Design the upright back plate of a toy walking robot. It carries the gearmotor in front and is bolted to a cart behind.

Datum: the gearmotor's output shaft, which runs sideways; z is up.

1. Gearbox: 18.8 mm wide, its back 11.25 mm behind the shaft in the middle and falling away 1° to either side, from z = -11.2 to shoulders at z = 25.8. It must be located sideways and upward.
2. Crank discs on the shaft sweep a radius of 11 mm, from 15.3 mm outward of the middle.
3. A 14 mm high clamp over the gearbox, centred at z = 14.5, takes two ST2.2 screws from behind at x = ±15, z = 14.
4. Steel angle behind: ST2.2 x 7 screws through 1.5 mm sheet at (±7.5, 11.5) and (0, 4).
5. Rod bracket in front: ST2.2 screws at (±2.5, 56.5).
6. Two 1.3 mm leads pass from back to front near the left edge, at z = 44 and 39, and must come out without unsoldering.
7. Legs run 19.8 mm from the middle.
8. A 15 N push forward at z = 56.5. Other kit parts fit a 5 mm grid. 50,000 a year.

The gearbox decides most of this plate. Four moulded seats carry it and hold the plate's face 11.95 mm from the shaft, so the cranks pass with 0.95 mm to spare. Chamfered fences 2.8 mm high stand 0.15 mm off its sides and close over its shoulders. They are interrupted where the clamp goes, so their ends locate the clamp too.

It is an ABS moulding, 35 x 60 x 2.5 mm, which leaves more than 2 mm to each leg. Three bosses 3.5 mm high on the back give the angle's screws 6 mm of depth for their 5.5 mm reach. The clamp's screws pass through 2.4 mm clear holes; the other grid holes are 1.8 mm pilots.

For the leads, two holes open to the edge through 1.1 mm throats. A 1.3 mm lead is pressed in and stays.

The weakest row is at the clamp's screws: 15 N x 42.5 mm over 22.1 mm³ is 29 MPa, against about 40 MPa.

CAD program (CadQuery, mm):

```python
"""Body plate. Its back is z = 0; z points forward, y up and x to the robot's left.

The origin is the plate's middle, 29 mm above the shaft. The heights among the constants count from the shaft.
"""

import math
import cadquery as cq

GRID = 5
GRID_HOLE = 1.8  # pilot for ISO 7049 ST2.2 screws
SCREW_HOLE = 2.4
BOSS_D = 4.4
PLATE_BOSS_H = 3.5
LEAD_IN = 0.3
DRAFT, FINE_DRAFT = 1, 0.6
CASE_W = 18.8
CASE_TOP = 25.8
PLATE_W, PLATE_H, PLATE_T, PLATE_BOTTOM = 35, 60, 2.5, -1
PLATE_MIDDLE = PLATE_BOTTOM + PLATE_H / 2
SEAT_H, SEAT_X = 0.7, 7.5  # four seats carry the gearbox, and keep the cranks off the plate
CRADLE_H, CRADLE_T, CRADLE_PLAY, CRADLE_LEAD_IN = 2.8, 1.5, 0.15, 0.5  # their fences locate gearbox and clamp
CLAMP_L = 14
CLAMP_Z = 14.5
CLAMP_SCREW_Z = PLATE_MIDDLE - 3 * GRID
CLAMP_SCREW_X = 3 * GRID
ANGLE_PLATE_SCREWS = [(-7.5, PLATE_BOTTOM + 12.5), (7.5, PLATE_BOTTOM + 12.5), (0, PLATE_BOTTOM + 5)]  # x and z
RED_NOTCH, BLACK_NOTCH = [(3 * GRID, PLATE_MIDDLE + n * GRID) for n in (3, 2)]  # x and z; they hold the leads off the leg
NOTCH_THROAT = 1.1  # a lead is pressed in from the body plate's edge


def tan(degrees):
    return math.tan(math.radians(degrees))


def grid_holes(width, length):
    """A plate's hole centres about its middle: the 5 mm grid, and a second grid between its holes."""
    columns, rows = round(width / GRID), round(length / GRID)
    return [((i - (columns - 1 - k) / 2) * GRID, (j - (rows - 1 - k) / 2) * GRID)
            for k in (0, 1) for i in range(columns - k) for j in range(rows - k)]


def widening(length):
    """How much a drafted pin or shaft gains in diameter over this length."""
    return 2 * length * tan(FINE_DRAFT)


def boss(diameter, height, hole):
    """A screw boss that hangs under z = 0"""
    return (
        cq.Workplane("XZ")
        .polyline([
            (hole / 2, 0),
            ((hole + widening(height)) / 2, -height),
            (diameter / 2 - height * tan(DRAFT), -height),
            (diameter / 2, 0),
        ])
        .close()
        .revolve(360, (0, 0, 0), (0, 1, 0))
        .faces("<Z").edges(cq.selectors.RadiusNthSelector(0))
        .chamfer(LEAD_IN)
    )


CRADLE_SPANS = [(PLATE_BOTTOM + 2, CLAMP_Z - CLAMP_L / 2 - CRADLE_PLAY), (CLAMP_Z + CLAMP_L / 2 + CRADLE_PLAY, CASE_TOP + CRADLE_T)]


def cradle():
    """Seats and fences for the TT gearbox's sides and shoulders; the clamp goes between their ends"""
    inside = CASE_W / 2 + CRADLE_PLAY
    outside = inside + CRADLE_T
    (lower_low, lower_high), (upper_low, upper_high) = CRADLE_SPANS
    blocks = (
        cq.Workplane("XY")
        .polyline([
            (inside, upper_low),
            (outside, upper_low),
            (outside, upper_high),
            (SEAT_X - 0.5, upper_high),
            (SEAT_X - 0.5, CASE_TOP),
            (inside, CASE_TOP),
        ])
        .close()
        .moveTo(inside, lower_low)
        .rect(CRADLE_T, lower_high - lower_low, centered=False)
        .extrude(CRADLE_H, taper=DRAFT)
        .faces(">Z").edges()
        .chamfer(CRADLE_LEAD_IN)
    )
    for low, high in CRADLE_SPANS:
        blocks = blocks.union(
            cq.Workplane("XY")
            .moveTo(SEAT_X, low + 0.5)
            .rect(inside + CRADLE_T / 2 - SEAT_X, high - low - 1, centered=False)
            .extrude(SEAT_H + SEAT_X * tan(DRAFT))
        )
    return blocks.mirror("YZ", union=True)


notches = [(x, z - PLATE_MIDDLE) for x, z in (RED_NOTCH, BLACK_NOTCH)]
holes = [(x, y) for x, y in grid_holes(PLATE_W + GRID, PLATE_H) if abs(x) < PLATE_W / 2 and (x, y) not in notches
         and not (SEAT_X <= abs(x) <= 2 * GRID and any(low - GRID_HOLE < y + PLATE_MIDDLE < high + GRID_HOLE for low, high in CRADLE_SPANS))]
throats = [(x + GRID / 2, y) for x, y in notches]
notch_ys = [y for _, y in notches]
notch_mouths = cq.selectors.BoxSelector(
    (PLATE_W / 2 - 0.1, min(notch_ys) - NOTCH_THROAT, -1),
    (PLATE_W / 2 + 0.1, max(notch_ys) + NOTCH_THROAT, PLATE_T + 1),
)

plate = (
    cq.Workplane("XY")
    .box(PLATE_W, PLATE_H, PLATE_T, centered=(True, True, False))
    .edges("|Z").fillet(1)
    .cut(cq.Workplane("XY").pushPoints(notches).circle(GRID_HOLE / 2).extrude(PLATE_T))
    .cut(cq.Workplane("XY").pushPoints(throats).rect(GRID, NOTCH_THROAT).extrude(PLATE_T))
    .edges("|Z").edges(notch_mouths).fillet(0.6)
    .cut(cq.Workplane("XY").pushPoints(holes).circle(GRID_HOLE / 2).extrude(PLATE_T))
)

seat = boss(BOSS_D, PLATE_BOSS_H, GRID_HOLE)
for x, z in ANGLE_PLATE_SCREWS:
    plate = plate.union(seat.translate((x, z - PLATE_MIDDLE, 0)))

plate = plate.union(cradle().translate((0, -PLATE_MIDDLE, PLATE_T)))

clamp_screws = [(x, CLAMP_SCREW_Z - PLATE_MIDDLE) for x in (-CLAMP_SCREW_X, CLAMP_SCREW_X)]
plate = plate.cut(cq.Workplane("XY").pushPoints(clamp_screws).circle(SCREW_HOLE / 2).extrude(PLATE_T))

result = plate
```
